- Carries a bought pneumatic valve block across the open bay between two base rails.
- Datum: the centreline of the first rail, y across the bay, x along the rails from the block's middle. All in mm.
- Rails: 40 wide, tops level, centrelines at y 0 and 120. M5 fixing slots run along them at y 10 and 110.
- Valve block: 159 x 56, 0.3 kg, from y 34 to 90. Two M4 screws pass down through it at x ±70, y 80.
- Below: an air receiver between y 30 and 66, its top 2 mm under the rail tops.
- Load: a hand leaning on the block with 100 N.
- The block must come off from above. Two a year.

The block is wider than any one rail, so it needs a shelf across the bay. A flat plate is enough, laser-cut from 3 mm 5052 with no bends. With 100 N in the middle of the 80 mm gap, bending is 2 N m and the stress about 8 MPa. It cannot sag onto the receiver 2 mm below.

The plate is 170 x 116 mm. It runs from y 2 to 118, so it rests on both rails but stays within their centrelines. Four 5.5 mm holes at x ±77 lie over the slots, in front of and behind the block, where a key reaches them with the block in place.

Nobody can hold a nut under the shelf. Two 5.4 mm holes therefore take pressed-in M4 nuts for the block's screws. The nuts hang below at y 80, beside the receiver.

The part in build123d (millimetres):

```python
"""Manifold plate."""

from build123d import *

PLATE = 3.04
CLEAR = {3: 3.4, 4: 4.5, 5: 5.5, 6: 6.4}  # ISO 273 clearance holes
CLINCH = {3: (4.2, 6.3, 1.5), 4: (5.4, 7.9, 2)}  # self-clinching nuts: hole, body, height
BASE_WIDTH = 280
RAIL = 40
SLOT_AT = 10
RAIL_Y = (BASE_WIDTH - RAIL) / 2
TRAY_LENGTH = 170
TRAY_Y = (2, 118)
TRAY_EDGE = 8
STATIONS = 8
STATION_PITCH = 20
BANK_Y = 34
BANK_BOLT_Y = 46


def on(link, seats):
    return [link * seat for seat in seats]


def pierce(seats, d, depth=8):
    for seat in seats:
        add(Solid.make_cylinder(d / 2, depth, Plane(seat * Pos(0, 0, -depth / 2))), mode=Mode.SUBTRACT)


SIDES = (-1, 1)  # toward -x and toward +x
TRAY_SEATS = [Pos(k * (TRAY_LENGTH / 2 - TRAY_EDGE), y, 0) for y in (SLOT_AT, RAIL_Y - SLOT_AT) for k in SIDES]
STATION_SEATS = [Pos((k - (STATIONS - 1) / 2) * STATION_PITCH, 0, 0) for k in range(STATIONS)]
BANK_SEATS = [STATION_SEATS[k] * Pos(0, BANK_BOLT_Y, 0) for k in (0, -1)]

with BuildPart() as part:
    with BuildSketch(), Locations((0, sum(TRAY_Y) / 2)):
        RectangleRounded(TRAY_LENGTH, TRAY_Y[1] - TRAY_Y[0], 4)
    extrude(amount=PLATE)
    pierce(TRAY_SEATS, CLEAR[5])
    pierce(on(Pos(0, BANK_Y, 0), BANK_SEATS), CLINCH[4][0])

result = part.part
```
